- Lower half of a robotic mower's sealed case; it carries every unit. 30,000 a year.
- Datum: ground under the drive axle's middle; nose toward -y, z up, mm.
- Drive units: axis z 100, seats at x ±126, spigots 47.7 across, four screws on a 47 square; 36 mm motors reach in to x ±18.
- Cutter cup: axis (0, -141), 76 across, slides 35 down, with an 8.4 keyway facing the nose. Its rubber fold is 115 across and reaches z 118. A height sleeve rests at z 141; its detent spring is screwed down at (46.8, -190) and (46.8, -203), z 149.2. The fold's clamping ring has eight screws on a 130 circle, the first at 22.5°, z 92. A 7 mm motor lead leaves the cup toward the tail and moves with it.
- Casters: (±72, -332), two 22 × 7 bearings each, outer faces at z 92 and 126.
- Battery: 96 × 42 × 70, from below, middle (-17, 82), base z 66; hatch under it, with screws at (±73, 69) and (±73, 95), z 83. The battery's socket snaps from above into an 11.8 × 19 hole at (46, 73), in a 2 mm wall with its top at z 114.
- Handle screws: (±57, 118), z 83.
- Main board: 170 × 112, middle y -6, underside z 127.
- Upper half: joint at z 140, outline 236 × 511, rubber ring between.
- Loads: 43 N a drive wheel, 86 N on one caster.
- Hosed, muddy, IP25.

Everything hangs on this piece, so I make it one injection moulding in PP-GF30. The glass gives stiffness, and polypropylene hardly swells in water, which matters for bearing seats with only 0.08 mm of press.

The tool pulls vertically. Only the two drive seats face sideways, and each gets a slide.

The walls are 3.8 mm with 1.5° of draft. The floor follows the units: z 92 over casters and cutter, z 83 at the battery, and a trough at z 70, because the seats' screw bosses reach down to about z 72.

A tower with a 76.5 mm bore guides the cup over 32 mm, and its lower end stands in a well for the rubber fold. The battery bay is a pocket open below, so the case stays closed when the pack is changed.

The rim has a groove 5 mm deep for the ring, and 14 gusseted screw ears outside it, so none of their screws pierces the sealed space. Eleven fins hang behind the cutter as a guard, with gaps that widen from 15.3 mm at the floor to 16.5 mm at their lower edges, because the fins taper.

The part in CadQuery (millimetres):

```python
"""Lower chassis."""

import math
import cadquery as cq

SIDES = (1, -1)
WALL, TUB_WALL, DRAFT = 3, 3.8, 1.5
PLAN = [(68, -385, 14), (118, -342, 14), (118, 92, 14), (84, 126, 14)]
SPLIT_Z = 140
FLOOR_Z, TROUGH_Z, REAR_Z, TROUGH_Y = 92, 70, 83, 31
RIM_WIDTH = 7
GROOVE = (-4.2, 0.2)
GROOVE_DEPTH = 5
CASE_EARS, EAR_REACH = [(52, -396, -90, 112), (129, -325, 0, 112), (129, -235, 0, 112), (129, -145, 0, 112), (129, -55, 0, 112), (129, 70, 0, 88), (50, 137, 90, 88)], 11
CASE_SCREWS = [ear[:2] for ear in CASE_EARS]
GATE_TAB = (134, -120)
BAY = (132, 44)
BAY_Y = 82
BAY_TOP = 140
INLET_AT, INLET_Z, INLET_WALL, INLET_STEP, INLET_HOLE = (46, 73), 114, 2, 32, (11.8, 19)  # the battery's socket, in a step of the bay's roof
HATCH_SCREWS = [(73, BAY_Y - 13), (73, BAY_Y + 13)]
FIN_COUNT, FIN_PITCH, FIN_END, OUTER_FIN_END = 11, 18.4, (52, 27), (80, 40)  # y of the rear edge and z of the lower one
HANDLE_ROOT = (57, 118)
AXLE_Z = 100
SEAT_X = 126
SEAT_BORE = 48
SEAT_SCREW = 23.5
CASTER_BEARING = (8, 22, 7)
PRESS = 0.08
CASTER = (72, -332)
TOWER_TOP = 126
CUTTER_Y = -141
CUP_R = 34
CREST_R = 38
KEYWAY = 8.4
MOTOR_LEAD_D = 7
SLEEVE_Z = (141, 199)
WELL_R, WELL_Z, GUIDE_Z, RING_SCREW_R = 58.5, 119, 109, 65
DETENT_X = 46.8
DETENT_SCREWS = (-49, -62)
DETENT_Z = 149.2
MAIN_BOARD, MAIN_SCREWS = (170, 112, -6, 127), [(78, -48), (78, 48), (24, -48), (24, 48)]


def mirrored(half):
    """A whole outline from the corners of its left half."""
    return [*half, *((-p[0], *p[1:]) for p in reversed(half))]


def outline(corners, inset=0):
    """A wire through corners (x, y) or (x, y, radius), moved inward by inset."""
    points = [cq.Vector(*c[:2]) for c in corners]
    sense = math.copysign(1, sum(a.cross(b).z for a, b in zip(points, points[1:] + points[:1])))
    bends = []
    for k, (p, corner) in enumerate(zip(points, corners)):
        before, after = (p - points[k - 1]).normalized(), (points[(k + 1) % len(points)] - p).normalized()
        turn = math.atan2(before.cross(after).z, before.dot(after))
        inward = cq.Vector(0, 0, sense).cross(before + after).normalized()
        convex = math.copysign(1, turn) * sense
        p = p + inward * (inset / math.cos(turn / 2))
        radius = max(corner[2] - inset * convex, 0.3) if len(corner) > 2 and corner[2] else 0
        reach = radius * abs(math.tan(turn / 2))
        bends.append((p - before * reach, p + inward * (convex * radius * (1 / math.cos(turn / 2) - 1)), p + after * reach, radius))
    edges = []
    for (a, mid, b, radius), following in zip(bends, bends[1:] + bends[:1]):
        edges += [cq.Edge.makeThreePointArc(a, mid, b)] if radius else []
        edges.append(cq.Edge.makeLine(b, following[0]))
    return cq.Wire.assembleEdges(edges)


def rectangle(w, h, radius=0, x=0, y=0):
    return [(x + i * w / 2, y + j * h / 2, radius) for i, j in ((1, -1), (1, 1), (-1, 1), (-1, -1))]


def slope(degrees):
    return math.tan(math.radians(degrees))


def polar(radius, degrees):
    return radius * math.cos(math.radians(degrees)), radius * math.sin(math.radians(degrees))


def prism(corners, z0, z1, draft=0, inset=0):
    """The outline, of its size at z0, raised or sunk to z1; it narrows by draft on the way."""
    start = outline(corners, inset).moved(cq.Location((0, 0, z0)))
    if not draft:
        return cq.Solid.extrudeLinear(start, [], cq.Vector(0, 0, z1 - z0))
    end = outline(corners, inset + abs(z1 - z0) * slope(draft)).moved(cq.Location((0, 0, z1)))
    return cq.Solid.makeLoft([start, end], True)


def across(profile, x0, x1):
    """A side profile (y, z) drawn out from x0 to x1."""
    return prism(profile, x0, x1).moved(cq.Location(cq.Plane.named("YZ")))


def along(profile, y0, y1, draft=0, inset=0):
    """A front profile (x, z) drawn out from y0 to y1."""
    return prism(profile, -y0, -y1, draft, inset).moved(cq.Location(cq.Plane.named("XZ")))


def peg(d, z0, z1, x=0, y=0, draft=0):
    """A round boss or core pin, d across at z0, that narrows toward z1."""
    base = cq.Location(cq.Plane((x, y, z0), (0.6, 0.8, 0), (0, 0, z1 - z0)))
    if not draft:
        return cq.Solid.makeCylinder(d / 2, abs(z1 - z0)).moved(base)
    return cq.Solid.makeCone(d / 2, d / 2 - abs(z1 - z0) * slope(draft), abs(z1 - z0)).moved(base)


def both(shape):
    """A left-hand feature and its mirror image."""
    return [shape, shape.mirror("YZ")]


def ring_of(shape, count, start=0):
    return [shape.moved(cq.Location((0, 0, 0), (0, 0, 1), start + 360 * k / count)) for k in range(count)]


def group(shapes):
    """Several shapes joined, to be added or cut in one step."""
    first, *others = shapes
    return cq.Workplane(obj=first.fuse(*others))


def pairs(places):
    """Left-hand places and their twins on the right."""
    return [(side * p[0], *p[1:]) for p in places for side in SIDES if p[0] or side > 0]


def circle_of(radius, count, start=0):
    return [polar(radius, start + 360 * k / count) for k in range(count)]


def rib(a, b, thick, z0, z1, draft=0.6):
    """A rib from a to b in plan, thick at its root z0."""
    dx, dy = b[0] - a[0], b[1] - a[1]
    middle = cq.Location(((a[0] + b[0]) / 2, (a[1] + b[1]) / 2, 0), (0, 0, 1), math.degrees(math.atan2(dy, dx)))
    return prism(rectangle(math.hypot(dx, dy), thick), z0, z1, draft).moved(middle)


def gusset(profile, thick, root, tip):
    """A rib with the side profile (x, z), thick at the height root and thinner toward tip."""
    return along(profile, -thick, thick).intersect(prism(rectangle(400, thick), root, tip, 0.6))


def case_ears():
    """Where each case screw stands, with x pointing away from the wall, and the foot of its gussets."""
    return [(cq.Location((side * x, y, 0), (0, 0, 1), 90 + side * (way - 90)), foot) for x, y, way, foot in CASE_EARS for side in SIDES]


def board_screws(board, screws):
    return [(x, board[2] + y) for x, y in pairs(screws)]


def tub_body(inset=0):
    """The lower chassis as a solid: a high floor over casters and cutter, a trough for the gearmotors."""
    front, trough, rear = FLOOR_Z + inset, TROUGH_Z + inset, REAR_Z + inset
    side = [(-400, front), (-TROUGH_Y - 6 + inset, front, 3 + inset), (-TROUGH_Y - 2 + inset, trough, 6 - inset), (TROUGH_Y + 2 - inset, trough, 6 - inset), (TROUGH_Y + 6 - inset, rear, 3 + inset), (140, rear), (140, 150), (-400, 150)]
    return prism(mirrored(PLAN), SPLIT_Z, 60, DRAFT, inset).intersect(across(side, -130, 130))


def on_axle(side):
    """Where a drive unit sits: z points out along the axle, y up."""
    return cq.Location(cq.Plane((side * SEAT_X, 0, AXLE_Z), (0, side, 0), (side, 0, 0)))


SEAT_SCREWS = [(i * SEAT_SCREW, j * SEAT_SCREW) for i in SIDES for j in SIDES]
RING_SCREWS = circle_of(RING_SCREW_R, 8, 22.5)


def lead_way():
    """The slot in the guide and the well, in which the cutter's lead rises and falls."""
    return prism(rectangle(MOTOR_LEAD_D + 3, 34, 3, y=CUTTER_Y + WELL_R - 11), GUIDE_Z, SLEEVE_Z[0] + 1, -0.6)


plan, top = mirrored(PLAN), SLEEVE_Z[0]
cutter, guide = cq.Location((0, CUTTER_Y, 0)), 2 * CREST_R + 7.4
pillars = [(x, y, MAIN_BOARD[3], FLOOR_Z if y < 0 else REAR_Z) for x, y in board_screws(MAIN_BOARD, MAIN_SCREWS)] + [(DETENT_X, CUTTER_Y + y, DETENT_Z, FLOOR_Z) for y in DETENT_SCREWS]
ring_screws = [(x, CUTTER_Y + y) for x, y in RING_SCREWS]

part = cq.Workplane(obj=tub_body())

# Rim, with the ears of the case screws and the tab for the gate
part = part.union(prism(plan, SPLIT_Z, SPLIT_Z - GROOVE_DEPTH - WALL, 1, -RIM_WIDTH))
ears = []
for ear, foot in case_ears():
    stay = gusset([(-EAR_REACH - 3, SPLIT_Z - 1), (1, SPLIT_Z - 1), (1, SPLIT_Z - 14), (-EAR_REACH - 1, foot), (-EAR_REACH - 3, foot)], 2.4, SPLIT_Z, foot)
    ears.append(prism([(-6, -4.5), (4.5, -4.5, 4.4), (4.5, 4.5, 4.4), (-6, 4.5)], SPLIT_Z, SPLIT_Z - 14, 1).moved(ear))
    ears += [stay.moved(ear * cq.Location((0, side * 3, 0))) for side in SIDES]
part = part.union(group(ears))
part = part.union(prism(rectangle(10, 12, x=GATE_TAB[0] - 5, y=GATE_TAB[1]), SPLIT_Z, SPLIT_Z - 3.5))

# Guard fins behind the cutter
fins = []
for k in range(FIN_COUNT):
    end, low = FIN_END if 0 < k < FIN_COUNT - 1 else OUTER_FIN_END
    fin = across([(-14, REAR_Z + 1), (4, low, 8), (end - 5, low, 8), (end, REAR_Z + 1)], -120, 120)
    fins.append(fin.intersect(prism(rectangle(3.1, 200, x=(k - FIN_COUNT // 2) * FIN_PITCH), REAR_Z + 1, low - 1, 0.6)))
part = part.union(group(fins))

# Drive seats: a tube, four bosses and their ribs
seat = [peg(SEAT_BORE + 7, 0, -18, draft=-1), *(peg(8.4, 0, -18, x, y, -1) for x, y in SEAT_SCREWS), *(rib((x * 0.7, y * 0.7), (x, y), 2.8, -18, 0) for x, y in SEAT_SCREWS)]
part = part.union(group([s.moved(on_axle(side)) for side in SIDES for s in seat]))
part = part.cut(cq.Workplane(obj=tub_body(TUB_WALL)))

# Bellows well and guide tower of the cutter
part = part.union(group([peg(2 * (WELL_R + WALL), FLOOR_Z + 1, WELL_Z + WALL, draft=1).moved(cutter), peg(guide, WELL_Z + 1, top, draft=0.6).moved(cutter)]))
ring_ribs = ring_of(rib((WELL_R + 1, 0), (RING_SCREW_R, 0), 5, FLOOR_Z + 1, FLOOR_Z + 11), len(RING_SCREWS), 22.5)
part = part.union(group([peg(7.4, FLOOR_Z + 1, FLOOR_Z + 11, x, y, 1) for x, y in ring_screws] + [r.moved(cutter) for r in ring_ribs]))

# Battery bay, and the bosses of its hatch and of the handle
part = part.union(prism(rectangle(*BAY, 3, y=BAY_Y), REAR_Z + 1, BAY_TOP + WALL, 0.6, -WALL))
part = part.union(group([peg(7.4, REAR_Z + 1, REAR_Z + 11, x, y, 1) for x, y in pairs(HATCH_SCREWS)] + [r for x, y in HATCH_SCREWS for r in both(rib((BAY[0] / 2 + 1, y), (x, y), 5, REAR_Z + 1, REAR_Z + 11))]))
part = part.union(group([peg(9, REAR_Z + 1, REAR_Z + 15, x, y, 1) for x, y in pairs([HANDLE_ROOT])] + both(rib(HANDLE_ROOT, (HANDLE_ROOT[0], PLAN[-1][1] - 2.5), 6, REAR_Z + 1, REAR_Z + 15))))

# Caster towers, board pillars and floor ribs
part = part.union(group([peg(28, FLOOR_Z + 1, TOWER_TOP, x, y, 0.6) for x, y in pairs([CASTER])]))
part = part.union(group([r.moved(cq.Location((x, y, 0))) for x, y in pairs([CASTER]) for r in ring_of(rib((12, 0), (28, 0), 2.2, FLOOR_Z + 1, FLOOR_Z + 18), 4, 45)]))
part = part.union(group([peg(9.6, floor + 1, z, x, y, 1) for x, y, z, floor in pillars]))
part = part.union(group([rib((-115, y), (115, y), 2.2, FLOOR_Z + 1, FLOOR_Z + 12) for y in (-290, -235)] + [rib((0, -381.5), (0, CUTTER_Y - WELL_R - 1), 2.2, FLOOR_Z + 1, FLOOR_Z + 12)]))

# Hollows and screw holes, from below and from above
bore, seat_d, seat_h = 2 * CREST_R + 0.5, CASTER_BEARING[1] - PRESS, CASTER_BEARING[2]
bay, step = rectangle(*BAY, 3, y=BAY_Y), rectangle(60, 60, x=INLET_STEP + 30, y=BAY_Y)
well = peg(2 * WELL_R, FLOOR_Z, WELL_Z, draft=1).cut(peg(guide, WELL_Z, GUIDE_Z, draft=0.6))
part = part.cut(group([well.moved(cutter), prism(bay, REAR_Z, BAY_TOP, 0.6).cut(prism(step, BAY_TOP, INLET_Z - INLET_WALL, 0.6))]))
part = part.cut(cq.Workplane(obj=prism(bay, BAY_TOP + WALL, INLET_Z, 0.6, 0.8).intersect(prism(step, BAY_TOP + WALL, INLET_Z, 0.6, WALL))))
keys = [prism(rectangle(2.5, 6, x=side * (KEYWAY / 2 - 1.45), y=-CUP_R - 3.6), GUIDE_Z - 1, top + 1, 0.5) for side in SIDES]
part = part.cut(group([peg(bore, GUIDE_Z - 1, top + 1, draft=-0.5).cut(*keys).moved(cutter), lead_way()]))
part = part.cut(group([h for x, y, z, floor in pillars for h in (peg(4.8, floor, z - 11, x, y, 1), peg(2.3, z, z - 9.4, x, y))]))
part = part.cut(group([h for x, y in pairs([CASTER]) for h in (peg(seat_d, FLOOR_Z, FLOOR_Z + seat_h, x, y), peg(seat_d, TOWER_TOP, TOWER_TOP - seat_h, x, y), peg(19.4, FLOOR_Z, TOWER_TOP, x, y, 0.6))]))
part = part.cut(group([peg(2.3, FLOOR_Z, FLOOR_Z + 9.2, x, y) for x, y in ring_screws] + [peg(2.3, REAR_Z, REAR_Z + 9, x, y) for x, y in pairs(HATCH_SCREWS)]))
part = part.cut(group([peg(3.1, REAR_Z, REAR_Z + 12.5, x, y) for x, y in pairs([HANDLE_ROOT])] + [prism(rectangle(*INLET_HOLE, 0, *INLET_AT), INLET_Z - WALL, INLET_Z)]))

# Seal groove, case screws and the bores of the drive seats
groove = prism(plan, SPLIT_Z, SPLIT_Z - GROOVE_DEPTH, 1, GROOVE[0]).cut(prism(plan, SPLIT_Z, SPLIT_Z - GROOVE_DEPTH, -1, GROOVE[1]))
part = part.cut(cq.Workplane(obj=groove))
part = part.cut(group([peg(3.1, SPLIT_Z, SPLIT_Z - 12, x, y) for x, y in pairs(CASE_SCREWS)]))
bores = [peg(SEAT_BORE, 0, -18, draft=0.6), peg(SEAT_BORE + 3, 0, -2.6), *(peg(3.1, 0, -10.6, x, y) for x, y in SEAT_SCREWS)]
part = part.cut(group([b.moved(on_axle(side)) for side in SIDES for b in bores]))

result = part
```
